- Joins a cable lug to one blade of an NH3 fuse, which is pushed in and pulled out as a switch. 630 A continuous.
- Datum: middle of the strap's underside at the fuse end; Y toward the cable, Z toward the front (mm).
- Blade: 6 thick, centred on X 0, from Z 18 to 50, covering at least Y 0 to 24.5. It enters from the front.
- A steel hairpin spring of 3.5 wire presses the jaw shut from outside at Y 15, Z 36, tilted 12°.
- Arc plates lie in front of the upper three of a switch's six contacts, from Y 4.5 to 43; the lower three have none. The arc should start well away from the fuse.
- M10 stud at Y 57.5; lug palm 46 wide.
- Two 4.2 screws at X ±11.5, Y 34.5.
- Webs of the base stand 58.4 apart.
- 120,000 a year.

At 630 A a joint between strap and jaw would be a heat source, so strap and jaw are one piece of 3 mm ETP copper. It is stamped and folded in a progressive die, then silver plated.

Below the spring's slots, two leaves 30 mm long give 180 mm², or 3.5 A/mm². The strap's 46 mm flat seats the lug, and upturned flanges bring its section to 228 mm² within the 58.4 mm between the webs.

The leaves rise, lean inward and meet at a gap of about 5 mm, so a 6 mm blade spreads them. Their lands lean in 1.3° at rest and lie flat once spread. Flared lips lead the blade in.

Slots in the leaves seat the spring's knees at the 12° tilt. From Y 0 to 18 the leaves are cut back below the flare. The last 12 mm stands as a horn, where the blade parts last, in the upper contacts behind the arc plates. Inside bend radii equal the thickness.

The model, in build123d:

```python
"""Contact."""

from math import cos, radians, sin, sqrt, tan
from build123d import *

SIDES = (-1, 1)
PLAY = 0.2
CUT = Mode.SUBTRACT
RIM = 90
CLIPS_APART = 95
TERMINALS_APART = 210
COPPER, COPPER_R, STRAP_W, STRAP_L, FLANGE, CORNER = 3, 3, 46, 73, 8, 1.5  # a flanged strap of 228 mm2; its flat takes a 300 mm2 lug
JAW_L, JAW_GAP, RISE, SHOULDER, LAND, FLARE, LIP = 30, 5, 10.2, 75, 13.7, 30, 4.5  # two greased leaves of 90 mm2
HORN_Y, CUT_BACK = 18, (5, 1)  # the leaves are cut back below the flare up to a horn, where a blade makes first and breaks last
STUD_Y, STUD_HOLE = (TERMINALS_APART - CLIPS_APART) / 2, 10.5  # M10 stud for cable lugs
STRAP_SCREWS = [(s * 11.5, 34.5) for s in SIDES]
STRAP_HOLE = 4.5
MID_R = COPPER_R + COPPER / 2
LAND_IN = 1.3  # degrees: the lands lean in, so that they lie flat on the blade that spreads them
SLANT = (STRAP_W / 2 + COPPER_R - JAW_GAP / 2 - LAND / 2 * sin(radians(LAND_IN)) - 2 * MID_R * (1 - cos(radians(SHOULDER)))) / sin(radians(SHOULDER))
LEAF = [(STRAP_W / 2, 90), (RISE, SHOULDER), (SLANT, LAND_IN - SHOULDER), (LAND, -LAND_IN - FLARE), (LIP, 0)]  # straight, then bend
LAND_Z = COPPER / 2 + MID_R + RISE + MID_R * (2 * sin(radians(SHOULDER)) - sin(radians(LAND_IN))) + SLANT * cos(radians(SHOULDER)) + LAND / 2
WIRE = 3.5
WIRE_R = 7
TOE_IN = 8
SINK = 0.5
KNEE_R = WIRE_R + WIRE / 2
SEAT_Y = (-sqrt(SINK * (2 * KNEE_R - SINK)), SINK / tan(radians(TOE_IN)) + KNEE_R * tan(radians(TOE_IN / 2)))  # from the knee
SEAT_W, SEAT_TILT = WIRE + PLAY, 12  # the spring's bow is raised, so that a cable lug passes between it and the stud


def oblong(us, vs):
    with BuildSketch() as sketch:
        with Locations((sum(us) / 2, sum(vs) / 2)):
            Rectangle(abs(us[1] - us[0]), abs(vs[1] - vs[0]))
    return sketch.sketch


def disc(d, at=(0, 0)):
    with BuildSketch() as sketch:
        with Locations(at):
            Circle(d / 2)
    return sketch.sketch


def prism(sketch, span, axis="Z"):
    """A sketch extruded along an axis; it is drawn in the other two, in the order X, Y, Z."""
    plane = {"X": Plane.YZ.offset(span[0]), "Y": Plane.XZ.offset(-span[0]), "Z": Plane.XY.offset(span[0])}[axis]
    with BuildPart() as part:
        extrude(plane * sketch, span[1] - span[0], dir=getattr(Axis, axis).direction)
    return part.part


def box(xs, ys, zs):
    return prism(oblong(xs, ys), zs)


def bent(runs, radius):
    """The centre line of strip or wire that starts along X."""
    with BuildLine() as line:
        at, heading = (0, 0), 0
        for length, turn in runs:
            last = PolarLine(at, length, heading)
            if turn:
                last = JernArc(last @ 1, last % 1, radius, turn)
            at, heading = last @ 1, heading + turn
    return line.line


def horn_cut(flare):
    """What is cut from a leaf beside its horn."""
    with BuildSketch() as cut:
        Polygon((0, flare - CUT_BACK[0]), (HORN_Y, flare - CUT_BACK[1]), (HORN_Y, RIM), (0, RIM), align=None)
        fillet(vertices().group_by(Axis.X)[-1], CORNER)
    return cut.sketch


with BuildPart() as contact:
    with BuildSketch(Plane.XZ):
        trace(Pos(0, COPPER / 2) * bent(LEAF, MID_R), COPPER)
    extrude(amount=STRAP_L, dir=(0, 1, 0))
    top = COPPER_R + COPPER + FLANGE
    add(box((0, STRAP_W), (JAW_L, STRAP_L), (top, RIM)), mode=CUT)
    fillet(edges().filter_by(Axis.X).filter_by_position(Axis.Z, top - 0.1, top + 0.1), CORNER)
    with BuildSketch(Plane.YZ):
        with Locations(Location((JAW_L / 2, LAND_Z), SEAT_TILT) * Pos(sum(SEAT_Y) / 2, 0)):
            SlotOverall(SEAT_Y[1] - SEAT_Y[0], SEAT_W)
        add(horn_cut(LAND_Z + LAND / 2))
    extrude(amount=STRAP_W, mode=CUT)
    mirror(about=Plane.YZ)
    add([prism(disc(STUD_HOLE, (0, STUD_Y)), (0, COPPER)), *[prism(disc(STRAP_HOLE, at), (0, COPPER)) for at in STRAP_SCREWS]], mode=CUT)

result = contact.part
```
